The main circuit board of a lab instrument lies on a tray that slides in from the back. Its rear end is screwed to a deck above it; this part holds the front end, which can't be reached once the tray is in.

- The tray ends in a flat tongue 60 wide, 2 thick and 14 long, its two front corners cut off by 8 to lead it in. Its mid-plane is 116 above the case floor.
- The tray must engage and release by sliding alone, with no tools at this end.
- Two M4 nuts are fixed in the floor, 8 behind the tongue's root, at 36 to one side of the tongue's centre line and 29 to the other. They are reached from above only until the deck goes on, which is before the tray goes in.
- Load: half the tray's weight, about 2 N, and 20 N when the instrument is set down hard.
- Dry room inside the case, 15 to 30 °C.

Holding a tongue that arrives blind calls for a slot, and a slot at a set height above the floor calls for an upright. One L of 2 mm aluminium 5052 gives both, laser-cut and bent once.

The slot is 61 × 2.4 for a tongue of 60 × 2, so there is 0.5 play at each side and 0.2 above and below. That lets the tray slide home while still holding it down. The upright is 100 wide and 123 high, leaving a bar of 5.8 above the slot to keep the tongue from lifting.

The load presses down on the slot's lower edge, in the plane of the sheet, where the upright is stiffest. The foot is 21 long and points back under the tray. Its two holes are 5 mm for M4 screws, which gives 0.5 of adjustment all round to line the slot up. This is done by measure, since the deck covers the screws before the tray goes in. The part stays inside a dry case, so it is tumbled to remove burrs and left bare.

The part in CadQuery (millimetres):

```python
"""Tray bracket. z is the height above the bench, and the case floor's top lies at 17; y runs forward from the instrument's back, and x = 0 is its middle."""

import cadquery as cq

T = 2  # sheet; bends have an inside radius of one thickness
UNDER = 15
FLOOR = UNDER + T
FLOOR_SCREWS = [(32, 60), (32, 198), (32, 350), (-140, 184), (-75, 184)]  # chassis, then the board tray's bracket
RACK_X, RACK_W, RACK_Z, RACK_END, TONGUE = -104, 100, 132, 196, 60  # the board tray is a drawer behind the rear panel


def bores(places, z, d, depth):
    """Cylinders to cut holes with, each down from a place at height z."""
    return cq.Workplane("XY", origin=(0, 0, z)).pushPoints(places).circle(d / 2).extrude(-depth)


y = RACK_END - T / 2
bracket = (
    cq.Workplane("YZ", origin=(RACK_X - RACK_W / 2, 0, 0))
    .moveTo(y - 20, FLOOR)
    .hLineTo(RACK_END - 2 * T)
    .tangentArcPoint((2 * T, 2 * T))
    .vLineTo(RACK_Z + 8)
    .hLine(-T)
    .vLineTo(FLOOR + 2 * T)
    .tangentArcPoint((-T, -T))
    .hLineTo(y - 20)
    .close()
    .extrude(RACK_W)
)
slot = cq.Workplane("XY", origin=(RACK_X, y, RACK_Z + T / 2)).box(TONGUE + 1, T, T + 0.4)
bracket = bracket.cut(slot).cut(bores(FLOOR_SCREWS[3:], FLOOR + T, 5, T))

result = bracket
```
